Cables cross above a turning drive shaft inside a shuttle's end housing. This part keeps them off the shaft and carries them. Datum: shaft axis, x from the vehicle's middle, z up.

- Shaft 20 mm, up to 600 rpm. Two couplings of 42 mm diameter lie at |x| = 158 to 224.
- A bearing housing ends at x = -287 and a motor plate begins at x = 228. Before the plate, the flap of a belt guard hangs at x = 224.2, down to z = 24.
- A motor driver stands at x = -55 to 75, partly under the hood's edge at +y. Its top is at z = -15; its sockets begin at y = 27 and reach z = -9.
- Four posts with M4 threads end at z = 27, at x = -274 and 100, y = ±18.
- Four snap-in cable saddles need 4.8 mm holes in sheet of about 1.5 mm, at x = -258, -76 and 40 on the shaft's line, and at x = -235, y = -10. The cables weigh under 0.5 kg.
- It must come off from above to reach the couplings.
- 300 a year, dry indoor use.

The saddles call for sheet of about 1.5 mm, and the posts stand 374 mm apart. A flat strip that thin would sag and leave the shaft open at the sides. I fold 1.52 mm 5052 into a channel with two bends after laser cutting; its legs stiffen it and screen the shaft.

The channel is 52.5 mm wide outside, which leaves 0.7 mm at the driver's sockets and 3.7 mm beside the couplings. If it were 1 mm wider, it would pass the sockets by only 0.2 mm, less than the play in its screw holes, and could press on them. Its top rests on the posts, 6 mm above the couplings. The legs end 12 mm below the axis, 2 mm lower than the plain shaft, so a cable hanging beside the hood does not meet the shaft. The couplings reach 9 mm below the legs and could still catch a slack cable there, so every cable must lie in its saddles.

It is 507 mm long and stops 3 mm from the bearing housing, 5 mm from the motor plate and 1.2 mm from the guard's flap. Four clearance holes for M4 and four for the saddles lie in the top, so the hood lifts off with its saddles once the cables are taken out of them and four screws are out.

CAD program (CadQuery, mm):

```python
"""Axle hood.

The solid's x = 0 is the hood's middle, 30.5 to the -x side of the vehicle's middle; y = 0 is the shaft's axis, which lies at z = 86.
"""

import cadquery as cq

SIDES = (1, -1)
AXLE_Y = 362
HOOD_X, HOOD_W, HOOD_HEM = (-284, 223), 51, 74  # the axle hood covers shaft and couplings, and carries every cable that crosses them; its leg clears the driver's sockets by 0.7
HOOD_POST, HOOD_POST_X, HOOD_POST_PITCH = (4, 80), (-274, 100), 36  # thread and height of its posts
SADDLE_HOLE = 4.8
SADDLE_X, CROSS_SADDLE = (-258, -76, 40), (-235, -372)  # three lie along the hood, and one across it
BASE_Z = 33
SKIN_T = 1.52
CLEAR = {2: 2.4, 3: 3.4, 4: 4.5, 5: 5.5, 6: 6.6, 8: 9}

HOOD_POSTS = [(x, s * HOOD_POST_PITCH / 2 - AXLE_Y) for x in HOOD_POST_X for s in SIDES]

HOOD_MID, HOOD_L, HOOD_TOP = sum(HOOD_X) / 2, HOOD_X[1] - HOOD_X[0], BASE_Z + HOOD_POST[1] + SKIN_T
SADDLE_SPOTS = [*((x, -AXLE_Y) for x in SADDLE_X), CROSS_SADDLE]


def block(width, top, radius):
    """A block as long as the hood, from its hem up to top, with rounded upper edges."""
    return (
        cq.Workplane("XY", origin=(0, 0, HOOD_HEM))
        .box(HOOD_L, width, top - HOOD_HEM, centered=(True, True, False))
        .edges("|X and >Z")
        .fillet(radius)
    )


def on_top(spots):
    return [(x - HOOD_MID, y + AXLE_Y) for x, y in spots]


# a bent sheet with an inner radius of one thickness
hood = block(HOOD_W + SKIN_T, HOOD_TOP, 2 * SKIN_T).cut(block(HOOD_W - SKIN_T, HOOD_TOP - SKIN_T, SKIN_T))
hood = (
    hood.faces(">Z")
    .workplane(origin=(0, 0, HOOD_TOP))
    .pushPoints(on_top(HOOD_POSTS))
    .hole(CLEAR[HOOD_POST[0]])
    .pushPoints(on_top(SADDLE_SPOTS))
    .hole(SADDLE_HOLE)
)

result = hood
```
